- Closes the belt drive on the left side of a robot's forearm; comes off for belt and motor service.
- Datum: the forearm's flat rim, y = 0, outward positive; x runs back from the wrist's tilt axis.
- The rim follows two half circles of R106, about x = 0 and x = 612, joined by straight lines. Its outer 4 mm is a bare lip; inside that lies a flat gasket, squeezed to 1.7 mm.
- Fourteen M5 threads lie 96 mm from the centre line: at 0° and ±65° round each end, and at x = 90, 234, 378 and 522 above and below.
- Turning parts inside: pulley with its belt, Ø155, at x = 0, to y = 7.5; hub Ø38 to y = 19; shaft Ø19 to y = 21; second pulley Ø101 at x = 529, to y = 9.
- Splashing water, and knocks from passing loads.
- 300 needed a year.

An 824 x 212 mm shell with a thick rim and a thin face suits sand casting. At 300 a year a die would be slow to pay back. A356 keeps the weight down near the end of the arm.

The rim is 16 mm wide, so it covers both lip and gasket and still has room for the screws. It is milled flat after casting, and the bare lip then sets the gasket's squeeze. The screw heads sink into Ø10 counterbores, with 9 mm of metal under them.

The face is 6 mm thick nearly everywhere. Its general ceiling lies at y = 20, too low for the shaft's end at 21. A long raised panel lifts the ceiling to 29 there, which leaves 8 mm over the shaft, and its step stiffens the face. At the panel's rounded upper front corner, near x = 20, the wall thins to 4.4 mm, which A356 still fills in sand. At its lower front corner the panel is solid, 15 mm thick over a patch about 44 mm across; the mould needs a chill there, or the metal can shrink porous. The inner walls lean 2 mm over their height, so the pattern draws. The outer edge has a 17 mm round, so that it doesn't catch a load. The raised panel's edge stands 9 mm proud and is drawn sharp, so it still can: it needs a 3 mm round before the pattern is made.

CAD program (CadQuery, mm):

```python
"""Left cover. The origin is on the wrist's tilt axis, in the forearm's middle plane; z is up and outward is -y, so the rim, the brief's y = 0, lies at y = -160."""

import math
import cadquery as cq


def polar(r, degrees, about=(0, 0)):
    return about[0] + r * math.cos(math.radians(degrees)), about[1] + r * math.sin(math.radians(degrees))


CHEEK_R = 106
CHEEK_LENGTH = 612
CHEEK_RIM = 160
RIM_WIDTH = 16
COVER_SHOULDER, COVER_CROWN, COVER_WALL = 186, 195, 6
COVER_R = 96
COVER_SPOTS = [polar(COVER_R, a) for a in (115, 180, 245)] + [polar(COVER_R, a, (CHEEK_LENGTH, 0)) for a in (65, 0, -65)] + [(x, z) for x in range(90, 600, 144) for z in (COVER_R, -COVER_R)]
COVER_HEAD = CHEEK_RIM + 9
SCREW_HOLE, SCREW_BORE = 5.5, 10  # M5
COVER_FACE, COVER_STOCK = CHEEK_RIM, 2


def corners(points):
    """A polygon's corner arcs. A point is (u, v, radius); each corner comes out as (in, middle, out)."""
    out = []
    for before, here, after in zip(points[-1:] + points[:-1], points, points[1:] + points[:1]):
        p, r = cq.Vector(*here[:2]), here[2]
        a, b = (cq.Vector(*before[:2]) - p).normalized(), (cq.Vector(*after[:2]) - p).normalized()
        half = a.getAngle(b) / 2
        bend = (p + a * (r / math.tan(half)), p + (a + b).normalized() * (r / math.sin(half) - r), p + b * (r / math.tan(half)))
        out.append([(v.x, v.y) for v in bend])
    return out


def hull(circles):
    """The same for a band drawn tight round circles (u, v, radius), listed anticlockwise."""
    normals = [math.degrees(math.atan2(b[1] - a[1], b[0] - a[0]) - math.acos((a[2] - b[2]) / math.dist(a[:2], b[:2]))) for a, b in zip(circles, circles[1:] + circles[:1])]
    turns = [(start, start + (end - start) % 360 / 2, end) for start, end in zip(normals[-1:] + normals[:-1], normals)]
    return [[polar(c[2], a, c) for a in angles] for c, angles in zip(circles, turns)]


def outline(y, bends):
    """The wire through corners() or hull(), at y outward."""
    start, middle, end = bends[0]
    wire = cq.Workplane("XZ", origin=(0, -y, 0)).moveTo(*start).threePointArc(middle, end)
    for start, middle, end in bends[1:]:
        wire = wire.lineTo(*start).threePointArc(middle, end)
    return wire.close().val()


def loft(*wires):
    return cq.Workplane(obj=cq.Solid.makeLoft(list(wires), True))


def cheek(y, inset):
    return outline(y, hull([(CHEEK_LENGTH, 0, CHEEK_R - inset), (0, 0, CHEEK_R - inset)]))


def belt_band(y, r):
    return outline(y, hull([(CHEEK_LENGTH + 8, 0, r), (40, -2, r - 6)]))


def panel(y, t):
    return outline(y, corners([
        (-66 - 2.2 * t, -66 - 0.4 * t, 12),
        (CHEEK_LENGTH + 74 + 0.5 * t, -66 - 0.4 * t, 64 + 0.6 * t),
        (CHEEK_LENGTH + 74 + 0.5 * t, 68 + 0.8 * t, 64 + 0.6 * t),
        (-14 - t, 52 + 1.6 * t, 120),
    ]))


def cheek_block(inset, y0, y1):
    r = CHEEK_R - inset
    return (
        cq.Workplane("XZ", origin=(CHEEK_LENGTH / 2, -y0, 0))
        .slot2D(CHEEK_LENGTH + 2 * r, 2 * r)
        .extrude(y1 - y0)
    )


# The room for the belt
room = (
    loft(cheek(COVER_FACE - COVER_STOCK, RIM_WIDTH), cheek(COVER_SHOULDER - COVER_WALL, RIM_WIDTH + 2))
    .faces("<Y").edges().fillet(8)
    .union(loft(belt_band(COVER_SHOULDER - COVER_WALL - 1, 69), belt_band(COVER_CROWN - COVER_WALL, 60)))
)

# The left cover; the right one is its mirror image.
crown = loft(panel(COVER_SHOULDER - 7, 21), panel(COVER_CROWN, 0)).intersect(cheek_block(9, 170, 200))
cover = (
    loft(cheek(COVER_FACE - COVER_STOCK, 0), cheek(COVER_SHOULDER, 1))
    .faces("<Y").edges().fillet(17)
    .union(crown)
    .cut(room)
    .cut(cheek_block(-3, 150, COVER_FACE))
)

cover = (
    cover.copyWorkplane(cq.Workplane("XZ", origin=(0, -COVER_CROWN, 0)))
    .pushPoints(COVER_SPOTS)
    .cboreHole(SCREW_HOLE, SCREW_BORE, COVER_CROWN - COVER_HEAD, COVER_CROWN - COVER_FACE + 1)
)

result = cover
```
